A drone's low front wing and high rear wing are to be tied together at the right tip, so that each steadies the other. Please design the tie. Origin: middle of the front wing's end on its spar line; x outboard, y forward, z up, mm.

The front wing ends in a section 63 long and 14 thick, set at 4.5°. The rear wing ends at (34, −378, 190), 59 long and 14 thick, set at 2°. From each end a 12 × 4 tongue sticks out 22 along x, with an M3 thread 13 out, reached from below.

Keep clear of two propellers of 229 diameter: one level, centred at (−34, −141) and z 24 to 32; one upright across the flight path, centred at (−14, −315, 179). Nothing may pass x 122. The rotor next to the front joint lifts up to 19 N. Air passes at 32 m/s. We build 20 aircraft a year, and the printer's box is just under 400 long.

The straight line between the two wing ends would cut through both propeller discs, so the member first runs outboard, turns up, leans back and turns in again. Its straight part stands about 117 mm outboard of the front joint, raked 62 degrees from upright, clear of both discs.

There the section is a symmetric aerofoil 44 mm long and 9 mm thick, set straight to the flow, so it makes no side force in straight flight. At both ends it grows smoothly into the wings' own sections, and the curves avoid sharp corners where air and stress would gather.

At 9 mm there is little to gain from hollowing, so I leave it solid for stiffness. Sintered PA12 gives the double curve without a mould. The piece is over 400 mm long as it flies; tilted by 24 degrees it fits the box. Each end has a socket with 0.4 mm of room and a flared mouth for the tongue, and a countersunk hole from below.

The part in build123d (millimetres):

```python
"""Tip member right.

The stations count from the aircraft's datum, where the brief's origin lies at (878, 160, 62.1).
The finished solid is turned nose down by 24 degrees about x, for the printer; there the brief's origin lies at (878, 108.4, -149.9).
"""

from functools import cache
from math import atan, cos, pi, radians, sin, sqrt, tan
from typing import NamedTuple
from build123d import *

class Station(NamedTuple):
    """A section of the wing loop: the spar's place, chord, leading edge ahead of the spar, thickness, lean seen from behind, incidence and camber."""

    x: float
    y: float
    z: float
    chord: float
    lead: float
    thick: float
    tilt: float
    incidence: float
    camber: float


V_ANGLE = 35
CAMBER = 0.03  # share of the chord, highest at the spar
FRONT_ROOT = Station(150, 400, 55, 106, 29, 17, 0, 4.5, CAMBER)
FRONT_KINK = Station(288, 393, 43, 66, 23, 14, 0, 4.5, CAMBER)
FRONT_CORNER = Station(997, 113, 66, 62, 22, 14, 0, 4.5, CAMBER)
TIP_FOOT = Station(995, -4, 118, 44, 15, 9, 90, 0, 0)
TIP_HEAD = Station(993, -169, 205, 44, 15, 9, 90, 0, 0)
REAR_CORNER = Station(992, -194, 248, 52, 19, 13.6, 0, 2, CAMBER)
REAR_KINK = Station(342, -387, 278, 110, 32, 16.5, 0, 2, CAMBER)
TAIL_CORNER = Station(122, -322, 124, 180, 47, 20, V_ANGLE, 2, CAMBER)
FRONT_END = 878
FRONT_CURL = 890
V_START = 150
REAR_END = 912
REAR_CURL = 940
TRAILING_EDGE = 1
TONGUE_L, TONGUE_W, TONGUE_T, TONGUE_HOLES = 44, 12, 4, 26
TONGUE_PLAY, TONGUE_SEAT, LEAD_IN = 0.4, 5.4, 0.8
FRONT_TONGUE, REAR_TONGUE, TIP_TONGUE = 17.5, -55, 0  # ahead of the spar
M3_CLEAR = 3.4
M3_SINK = 6.8
CUT = Mode.SUBTRACT
X = Vector(1, 0, 0)
Z = Vector(0, 0, 1)


def plate(on, w, h, r, depth, mode=Mode.ADD):
    """A pad or pocket with round corners, standing on a plane."""
    with BuildSketch(on) as outline:
        RectangleRounded(w, h, r)
    extrude(outline.sketch, amount=depth, dir=on.z_dir, mode=mode, clean=False)


def countersink(seat, inward, depth):
    """The hole for an M3 countersunk screw whose head lies at seat."""
    with BuildSketch(Plane(seat, x_dir=Plane(seat, z_dir=inward).x_dir, z_dir=Plane(seat, z_dir=inward).x_dir.cross(inward))) as half:
        Polygon((0, -15), (M3_SINK / 2, -15), (M3_SINK / 2, 0), (3.36, 0), (M3_CLEAR / 2, 1.66), (M3_CLEAR / 2, depth), (0, depth), align=None)
    revolve(half.sketch, Axis(seat, inward), mode=CUT, clean=False)


def lead_in(mouth, w, h):
    """Flares the mouth of a socket w by h that runs along the plane's Z."""
    add(Solid.make_loft([Wire.make_rect(w + 2 * grow, h + 2 * grow, mouth.offset(depth)) for depth, grow in ((-3, 2 * LEAD_IN), (-1, 2 * LEAD_IN), (3, -LEAD_IN))], ruled=True), mode=CUT, clean=False)


def at(origin, z=Z, x=None):
    return Plane(origin, x_dir=x, z_dir=z) if x else Plane(origin, z_dir=z)


def blend(weights, stations):
    return Station(*(sum(w * v for w, v in zip(weights, column)) for column in zip(*stations)))


def between(a, b, x):
    share = (x - a.x) / (b.x - a.x)
    return blend((1 - share, share), (a, b))


def root_wing(x):
    return between(FRONT_ROOT, FRONT_KINK, x)


def front_wing(x):
    return between(FRONT_KINK, FRONT_CORNER, x)


def v_wing(x):
    return between(TAIL_CORNER, REAR_KINK._replace(tilt=V_ANGLE), x)


def rear_wing(x):
    return between(REAR_KINK, REAR_CORNER, x)


def upward(s):
    return Vector(-sin(radians(s.tilt)), 0, cos(radians(s.tilt)))


def spot(s, ahead=0, above=0):
    """A point of a section, measured from the spar along the mean line and above it."""
    droop = s.camber * s.chord * (ahead / (s.lead if ahead > 0 else s.chord - s.lead)) ** 2
    return Vector(s.x, s.y + ahead, s.z) + upward(s) * (above + ahead * tan(radians(s.incidence)) - droop)


def spanwise(wing):
    return (spot(wing(400)) - spot(wing(300))).normalized()


def half_depth(u, thick, edge=TRAILING_EDGE):
    """NACA four-digit thickness at the share u of the chord, with a blunt trailing edge."""
    return 5 * thick * (0.2969 * sqrt(u) - 0.126 * u - 0.3516 * u**2 + 0.2843 * u**3 - 0.1036 * u**4) + edge / 2 * u**2


def profile(chord, thick, inset=0, last=1, edge=TRAILING_EDGE):
    """Points (behind the leading edge, above the chord) round an aerofoil, or round the room inside its skin."""
    upper = []
    for k in range(1, 10):
        u = last * (1 - cos(k * pi / 18))
        lean = atan((half_depth(u + 1e-4, thick, edge) - half_depth(u, thick, edge)) / (1e-4 * chord))
        upper.append((u * chord + inset * sin(lean), half_depth(u, thick, edge) - inset * cos(lean)))
    return [*upper[::-1], (inset, 0), *((back, -up) for back, up in upper)]


def closed(points):
    return Wire([Edge.make_spline(points, parameters=list(range(len(points)))), Edge.make_line(points[-1], points[0])])


def wing_loft(stations, inset=0, last=1, frame=Plane.XY):
    return Solid.make_loft([closed([frame.to_local_coords(spot(s, s.lead - back, up)) for back, up in profile(s.chord, s.thick, inset, last)]) for s in stations])


def curl(corners, count):
    return [blend(((1 - t) ** 3, 3 * t * (1 - t) ** 2, 3 * t * t * (1 - t), t**3), corners) for t in (k / count for k in range(count + 1))]


def tongue_place(wing, x, ahead, way=None):
    """The middle of a tongue in the joint at x: X along it, Z upward."""
    way = way or spanwise(wing)
    return Plane(spot(wing(x), ahead), way, upward(wing(x)) - way * way.dot(upward(wing(x))))


TONGUES = dict(
    front=tongue_place(root_wing, FRONT_ROOT.x, FRONT_TONGUE),
    rear=tongue_place(v_wing, V_START, REAR_TONGUE),
    foot=tongue_place(front_wing, FRONT_END, TIP_TONGUE, X),
    head=tongue_place(rear_wing, REAR_END, TIP_TONGUE, X),
)


def tongue_screw(tongue, end):
    return at(tongue.from_local_coords((end * TONGUE_HOLES / 2, 0, -TONGUE_SEAT)), -tongue.z_dir, tongue.x_dir)


def tongue_socket(tongue, end):
    """The socket for a tongue's inner (-1) or outer (1) end, and the hole for its screw."""
    depth = TONGUE_T + TONGUE_PLAY
    plate(tongue.offset(-depth / 2), TONGUE_L + 1, TONGUE_W + TONGUE_PLAY, 4, depth, CUT)
    lead_in(at(tongue.origin, tongue.x_dir * end, tongue.y_dir), TONGUE_W + TONGUE_PLAY, depth)
    countersink(tongue_screw(tongue, end).origin, tongue.z_dir, TONGUE_SEAT + 3.4)


TIP_FRAME = Plane((0, 0, 155), X, Z.rotate(Axis.X, 24))  # a tip member lies slantwise in the printer's box


@cache
def make_tip_right():
    def over(s):
        return s._replace(tilt=180, incidence=-s.incidence, camber=-s.camber)

    rise = TIP_HEAD.z - TIP_FOOT.z
    below, above = (blend((1 - share, share), (TIP_FOOT, TIP_HEAD)) for share in (-30 / rise, 1 + 18 / rise))
    foot = curl([front_wing(FRONT_CURL), front_wing(FRONT_CURL + 68), below, TIP_FOOT], 9)
    head = curl([TIP_HEAD, above, over(rear_wing(REAR_CURL + 30)), over(rear_wing(REAR_CURL))], 7)
    with BuildPart() as tip:
        for run in ([front_wing(FRONT_END), foot[0]], foot, [TIP_FOOT, TIP_HEAD], head, [head[-1], over(rear_wing(REAR_END))]):
            add(wing_loft(run, frame=TIP_FRAME), clean=False)
        for name in ("foot", "head"):
            tongue_socket(Plane(TIP_FRAME.location.inverse() * TONGUES[name].location), 1)
    return tip.part


result = make_tip_right()
```
